- Upright of the bench stand of a two-armed robot. Two stand side by side, midlines 35 mm apart, and share the load.
- Datum: the floor bar's top face, z = 0. One M8x20 screw comes up through it on the column's midline; its head bears under a 2.3 mm lip.
- The shoulder beam lies on top, its underside at z = 420 mm.
- Plates in front and behind tie the beam down with M5 screws on the midline at z = 402.5 mm.
- A brace plate on the outer side takes M5 screws at z = 28, 122 and 159 mm.
- Cable clips sit on the rear face, at heights the user may change.
- Load: 36 N m of forward bending at the top from one loaded arm.
- Dry laboratory; 120 a year.

Three sides need M5 fixings, and the clips must be movable. A slotted extrusion gives all of that without drilling a side hole, so the column is a length of 35 mm square 6063-T6 profile with 8 mm slots. At 35 mm it fills the pitch to its neighbour, and the two faces touch.

The saw cut sets the length: 420 mm from floor bar to beam. Both ends are square, because the beam rests on the top one and the bar closes the bottom one.

The profile's 6.8 mm core is the right size for an M8 thread. It is tapped 22 mm deep at the foot only. The screw loses 2.3 mm in the lip and reaches 17.7 mm into the column, so it cannot bottom. The top needs no thread, as the plates hold it through the slots.

Apart from sawing and tapping, nothing is machined.

The model, in CadQuery:

```python
"""Column."""

import cadquery as cq

PROFILE = 35
SLOT, SLOT_LIP, SLOT_WIDE, SLOT_SIDE, SLOT_DEEP = 8.2, 2.3, 17, 7.3, 10  # slot 8; a nut's sprung ball presses on the floor, and holds it at any height
PROFILE_CORE, PROFILE_VOID, PROFILE_VOID_PITCH, PROFILE_CORNER = 6.8, 5.5, 26, 2
HALF = PROFILE / 2
COLUMN = 420
CORE_SIZE = 8
CORE_THREAD = 22

floor = SLOT_WIDE / 2 - (SLOT_DEEP - SLOT_SIDE)
side = [(HALF, SLOT / 2), (HALF - SLOT_LIP, SLOT / 2), (HALF - SLOT_LIP, SLOT_WIDE / 2), (HALF - SLOT_SIDE, SLOT_WIDE / 2), (HALF - SLOT_DEEP, floor)]
slot = (
    cq.Workplane("XY")
    .polyline(side + [(u, -v) for u, v in side[::-1]])
    .close()
    .extrude(COLUMN)
)

bar = (
    cq.Workplane("XY")
    .rect(PROFILE, PROFILE)
    .extrude(COLUMN)
    .edges("|Z")
    .fillet(PROFILE_CORNER)
)
for i in range(4):
    bar = bar.cut(slot.rotate((0, 0, 0), (0, 0, 1), 90 * i))

result = (
    bar.faces(">Z")
    .workplane(origin=(0, 0, COLUMN))
    .hole(PROFILE_CORE)
    .faces(">Z")
    .workplane(origin=(0, 0, COLUMN))
    .rarray(PROFILE_VOID_PITCH, PROFILE_VOID_PITCH, 2, 2)
    .hole(PROFILE_VOID)
    .faces("<Z")
    .workplane(origin=(0, 0, 0))
    .hole(CORE_SIZE, CORE_THREAD)
)
```
